On each side of a small humanoid's chest, this part houses the shoulder motor and ties the arm's mounting wall to the chest. Datum: the shoulder axis, with z = 0 at the motor's face and positive outward.

1. Motor: 20 mm diameter, reaching 38 mm inboard. It is put in from behind, and its lead leaves inboard.
2. The chest plate lies 18 mm below the axis. A cable guide sits 18 mm above it. Both have M3 holes at z = −12.5 and −46.5.
3. The arm's wall is a U, 33 mm high, with its outer face at z = 1.5. Its flanges share the outer M3 screws and also take M2.5 screws at z = −5, 8.5 mm before and behind the axis.
4. The arm's bearing nose, 34 mm in diameter, sits on the wall from z = 1.5 outward. This part may not touch it.
5. Loads: 1.0 N m from the motor, and 37 N when the robot is lifted by its shoulders.

Twenty a year.

Access from behind and seats above and below lead to a channel lying on its side: top, bottom and a front plate, open at the back. It is 36 mm high and 57.5 long, laser-cut from 1.5 mm 5052-H32 with two bends.

An open channel racks easily, but the arm's wall closes its outer end. The motor's 1.0 N m passes through that wall into top and bottom as about 1000/34.5 = 29 N on each, so thin sheet is enough.

The channel ends at z = 1, half a millimetre short of the wall's outer face, and so stays off the bearing nose. Top and bottom have the same holes: two M3 on the axis line, and a pair of M2.5 near the outer end that keeps the wall from turning about its single M3. With both sides alike, one piece fits either shoulder.

The front plate has a 10 × 42 mm slot, and top and bottom each have an oval opening.

The model, in build123d:

```python
"""Shoulder cage. Channel round the shoulder pitch motor, open to the back. z = 0 is the gearhead's face; the slotted plate is toward -y."""

from build123d import *

CLEAR = {2: 2.4, 2.5: 2.9, 3: 3.4, 4: 4.5, 6: 6.6}  # ISO 273, medium
LEG_T, DECK_T, ARM_T = 3, 2, 1.5  # the robot's sheet thicknesses; this part is of ARM_T
BEND_R = {LEG_T: 4, DECK_T: 2, ARM_T: 1.5}
CAGE_L = 58
CAGE_H = 36
CAGE_FRONT = 18
CAGE_BACK = 13
CAGE_BOLTS = (14, 48)
CAGE_SLOT, OVAL = (10, 42), (22, 14)
WALL_BOLTS = (6.5, 8.5)


def folded(t, *corners):
    """Section of a strip of thickness t, with its bends. Its outside runs through the corners, turning left."""
    outer = [Vector(c) for c in corners]
    normals = [(b - a).normalized().rotate(Axis.Z, 90) for a, b in zip(outer, outer[1:])]
    inward = [normals[0], *(a + b for a, b in zip(normals, normals[1:])), normals[-1]]
    inner = [p + n * t for p, n in zip(outer, inward)]
    with BuildSketch() as section:
        with BuildLine():
            FilletPolyline(*outer, radius=BEND_R[t] + t)
            FilletPolyline(*inner, radius=BEND_R[t])
            Line(outer[0], inner[0])
            Line(outer[-1], inner[-1])
        make_face()
    return section.sketch


def holes(d, *points):
    with BuildSketch() as circles:
        with Locations(*points):
            Circle(d / 2)
    return circles.sketch


def corners_of(half_x, half_y, x=0, y=0):
    return sorted({(x + i * half_x, y + j * half_y) for i in (-1, 1) for j in (-1, 1)})


def cage_screws(*along):
    """The screw holes in top and bottom, in y and z. The wall's flanges share all but the inner M3."""
    return holes(CLEAR[3], *((0, ARM_T - z) for z in along)) + holes(CLEAR[2.5], *corners_of(WALL_BOLTS[1], 0, y=ARM_T - WALL_BOLTS[0]))


half, short = CAGE_H / 2, 0.5  # it ends short of the nose
with BuildPart() as part:
    section = folded(ARM_T, (-half, CAGE_BACK), (-half, -CAGE_FRONT), (half, -CAGE_FRONT), (half, CAGE_BACK))
    extrude(Plane.XY.offset(ARM_T - CAGE_L) * section, amount=CAGE_L - short)
    with BuildSketch(Plane.XZ.offset(CAGE_FRONT)):
        with Locations((0, ARM_T - CAGE_L / 2 + 1)):
            RectangleRounded(*CAGE_SLOT, 2)
    extrude(amount=-ARM_T, mode=Mode.SUBTRACT)
    with BuildSketch(Plane.YZ):
        add(cage_screws(*CAGE_BOLTS))
        with Locations((0, ARM_T - sum(CAGE_BOLTS) / 2)):
            SlotOverall(*OVAL, rotation=90)
    extrude(amount=CAGE_H, both=True, mode=Mode.SUBTRACT)

result = part.part
```
